- Role: one layer of the 50 mm stator core of an eight-pole servo motor, 2,500 rpm; 99 per motor, 1.98 million a year.
- Datum: shaft axis; 0° on a tooth.
- Outside: gripped by an aluminium housing, bore Ø122 H6, which must hold 15 N·m at 100 °C by friction alone.
- Inside: rotor Ø72, needing 1 mm of clearance; peak gap field 0.95 T.
- Winding: twelve coils, each 45 turns of 0.98 mm wire. Slots get a 0.25 mm lining, and 2.5 mm must stay open at the mouth to feed the wire.
- End insulators: four Ø3 pegs on radius 55.5, at 0°, 90°, 180° and 270°.
- The stack must hold together before it is fitted, and be clocked from outside.

The field alternates at 167 Hz (2,500/60 × 4), so the core is built from thin sheet: 0.5 mm coated M400-50A, stamped in a progressive die.

The outside is Ø122.2 +0.066/−0.04. Against the bore this leaves at least 0.135 mm of grip cold and about 0.03 mm at 100 °C, enough for the torque.

The bore is Ø74. Teeth are 13 mm wide and carry about 0.83 × 0.95 × 19.4/13 = 1.2 T, well short of saturation. The ring behind the slots is 5.7 mm at its thinnest. Slot mouths are 3 mm, which the lining reduces to 2.5.

Four half-sheared Ø3 pegs, 0.25 mm high, press into the next sheet and hold the stack. They lie on tooth centres at radius 48. A 4 mm notch in the rim clocks the core.

The part in CadQuery (millimetres):

```python
"""Stator lamination."""

from math import cos, radians, sin, tan
import cadquery as cq

SHEET_T = 0.5
STATOR_D, STATOR_BORE, STATOR_SHRINK = 122, 74, 0.2  # the core is shrunk into an H6 bore
NOTCH_W, NOTCH_R = 4, 59.3  # clocks the core in the winder and for the shrinking mandrel
TEETH, TOOTH_W, SHOE_R, YOKE_R, SLOT_OPENING, SLOT_CORNER = 12, 13, 39, 53.5, 3, 0.5  # lined, the opening leaves the needle 2.5
PEGS = 4
PEG_D = 3
PEG_R = 55.5
LOCK_D = 3
LOCK_H = 0.25
LOCKS = 4
STATOR_LOCK_R = 48
HALF_SLOT = 180 / TEETH


def turned(points, angle):
    """Corners (x, y) turned about the origin."""
    c, s = cos(radians(angle)), sin(radians(angle))
    return [(x * c - y * s, x * s + y * c) for x, y in points]


def slot_corners(mouth):
    """One slot about +x: from its mouth round a shoe, a tooth's flank and the yoke, and back."""
    flank, half = TOOTH_W / 2, SLOT_OPENING / 2
    tip = SHOE_R * tan(radians(HALF_SLOT)) - half / cos(radians(HALF_SLOT))
    side = [(mouth, -half), *turned([(SHOE_R, tip), (SHOE_R, flank), (YOKE_R, flank)], -HALF_SLOT)]
    return [*side, (YOKE_R / cos(radians(HALF_SLOT)), 0), *[(x, -y) for x, y in side[::-1]]]


SLOT = slot_corners(STATOR_BORE / 2 - 1)
NOTCH = [
    (NOTCH_R, -NOTCH_W / 2),
    (STATOR_D / 2 + 0.5, -NOTCH_W / 2),
    (STATOR_D / 2 + 0.5, NOTCH_W / 2),
    (NOTCH_R, NOTCH_W / 2),
]

# every corner of a slot is rounded but the two at its mouth
slot_sketch = cq.Sketch().polygon([*SLOT, SLOT[0]]).vertices("not <X").fillet(SLOT_CORNER)
slot = cq.Workplane("XY").placeSketch(slot_sketch).extrude(SHEET_T).val()
slots = (
    cq.Workplane("XY")
    .polarArray(0, HALF_SLOT, 360, TEETH)
    .eachpoint(lambda loc: slot.moved(loc))
)

notch = cq.Workplane("XY").polyline(NOTCH).close().extrude(SHEET_T).edges("|Z").fillet(0.3)

locks = (
    cq.Workplane("XY")
    .polarArray(STATOR_LOCK_R, 0, 360, LOCKS)
    .circle(LOCK_D / 2)
    .extrude(LOCK_H)
)

sheet = (
    cq.Workplane("XY")
    .circle((STATOR_D + STATOR_SHRINK) / 2)
    .circle(STATOR_BORE / 2)
    .polarArray(PEG_R, 0, 360, PEGS)
    .circle(PEG_D / 2)
    .extrude(SHEET_T)
    .cut(slots)
    .cut(notch)
    .cut(locks)
    .union(locks.translate((0, 0, SHEET_T)))
)

result = sheet
```
